At the nose of an inspection drone, the flat guard ring would cross the view of a laser rangefinder. This part joins the ring's two halves and leaves the view free.

Measure from the craft's centre line and the ring's underside.
- Each half of the ring is a strip 7 mm wide and 2 mm thick. It ends in a round about its last hole, 30 mm from the centre line. Its M2 clearance holes are at 30 and 57 mm.
- The lower lens is 14.6 mm across. Its centre is 4.1 mm above the ring's underside, and it sits 79 mm behind the ring. Leave at least 7 mm clear beside and below it.
- The ring is held 147 mm to each side. A bump can put 52 N on the middle of the nose, pushing aft.
- Damp air; 25 a year.

The lens reaches 3.2 mm below the ring's underside, so the join has to dip. I make it a U that is 34 mm wide at the mouth and 26 at the floor. The floor's upper face is 19 mm down, which leaves about 16 mm under the lens and 9 beside it.

A 52 N bump puts 26 N on each side. In the U's upright legs the bending turns into twist: 26 N × 130 mm is 3.4 N m, or about 190 MPa of shear in a 3.5 × 6 mm section. Plastic would fail, but 7075 yields in shear near 290 MPa.

The profile is routed from plate, 6 mm wide and 3 mm thick along its arms, with 2 mm fillets at the bends. Four M2 holes are tapped straight into the arms, so no nuts are needed. Two screws on each side, 27 mm apart, keep the joint from pivoting.

The part in CadQuery (millimetres):

```python
"""Bridge. Takes the ring down under the forward rangefinder's beam; y = 0 is the ring's underside."""

import cadquery as cq

BRIDGE_T, BRIDGE_W, BRIDGE_DROP, BRIDGE_END = 3, 6, 22, 63
BRIDGE_MOUTH, BRIDGE_FLOOR, BRIDGE_BOLTS = 17, 13, (30, 57)

top = [(BRIDGE_END, 0), (BRIDGE_MOUTH, 0), (BRIDGE_FLOOR, BRIDGE_T - BRIDGE_DROP)]
under = [(BRIDGE_FLOOR + BRIDGE_T, -BRIDGE_DROP), (BRIDGE_MOUTH + BRIDGE_T, -BRIDGE_T), (BRIDGE_END, -BRIDGE_T)]
left = lambda points: [(-x, y) for x, y in points[::-1]]

bridge = (
    cq.Workplane("XY")
    .polyline([*top, *left(top), *left(under), *under])
    .close()
    .extrude(BRIDGE_W / 2, both=True)
    .edges("|Z")
    .filter(lambda e: abs(e.Center().x) < BRIDGE_END - 1)
    .fillet(2)
)
bolts = (
    cq.Workplane("XZ")
    .pushPoints([(s * x, 0) for x in BRIDGE_BOLTS for s in (-1, 1)])
    .circle(1)  # tapped M2
    .extrude(1.5 * BRIDGE_T, both=True)
)

result = bridge.cut(bolts)
```
